Please draw the outlet of a small engine's muffler. It fits a 32.3 mm hole in the muffler's end wall, which is 1.5 mm steel sheet, and stays there for good.

Taking the wall's outer face as datum, the gas should leave at least 20 mm outside it, so that the paint round the hole is not scorched. Inside, a perforated baffle stands 18 mm from the datum and must not be touched.

The engine breathes out about 32 litres a second at 400 degrees C. It comes in through two 22 mm pipes, and the outlet should not choke it much more than they do. Rain, vibration and wet grass come with the job. 200 a year.

This is a plain length of 32 mm tube with a 1.5 mm wall, sawn square. Anything with a flange or a bend would add work and bring nothing that the brief asks for.

The 29 mm bore has an area of 660 mm², against 760 for the two inlets together, and 32 litres a second pass it at about 48 m/s. A thicker wall would narrow it further, and 1.5 mm matches the sheet that it is welded to, so both heat evenly under the torch.

At 30 mm long it can stand 23.5 mm outside the wall and 5 mm inside, well short of the baffle. The 0.3 mm of play in the hole lets it slip in before welding. S235 with heat-proof silicone paint is enough at 400 degrees C.

CAD program (build123d, mm):

```python
"""Tail pipe. z points out of the muffler from the pipe's inner end; the wall's outer face is at z = 6.5."""

import math
from build123d import *

SHEET = 1.5
TAIL_PIPE_D = 32
TAIL_PIPE_L = 30


def outline(points):
    """A face through points (x, y), or (x, y, radius) where the corner is rounded."""
    marks = []
    for a, b, c in zip(points[-1:] + points[:-1], points, points[1:] + points[:1]):
        at = Vector(*b[:2])
        if len(b) < 3 or not b[2]:
            marks.append([at])
            continue
        u, v = (Vector(*a[:2]) - at).normalized(), (Vector(*c[:2]) - at).normalized()
        half = math.acos(u.dot(v)) / 2
        marks.append([at + u * (b[2] / math.tan(half)), at + (u + v).normalized() * (b[2] / math.sin(half) - b[2]), at + v * (b[2] / math.tan(half))])
    edges = [Edge.make_three_point_arc(*m) for m in marks if len(m) == 3]
    edges += [Edge.make_line(m[-1], n[0]) for m, n in zip(marks, marks[1:] + marks[:1]) if (m[-1] - n[0]).length > 1e-6]
    return upward(Face(Wire(edges)))


def upward(face):
    return face if face.normal_at().Z > 0 else -face


def turned(profile):
    """A round piece about z, from its half section (r, z)."""
    with BuildPart() as piece:
        with BuildSketch(Plane.XZ):
            add(outline(profile))
        revolve(axis=Axis.Z)
    return piece.part


d = TAIL_PIPE_D
bore = TAIL_PIPE_D - 2 * SHEET
length = TAIL_PIPE_L
low = 0

result = turned([(bore / 2, low), (d / 2, low), (d / 2, low + length), (bore / 2, low + length)])
```
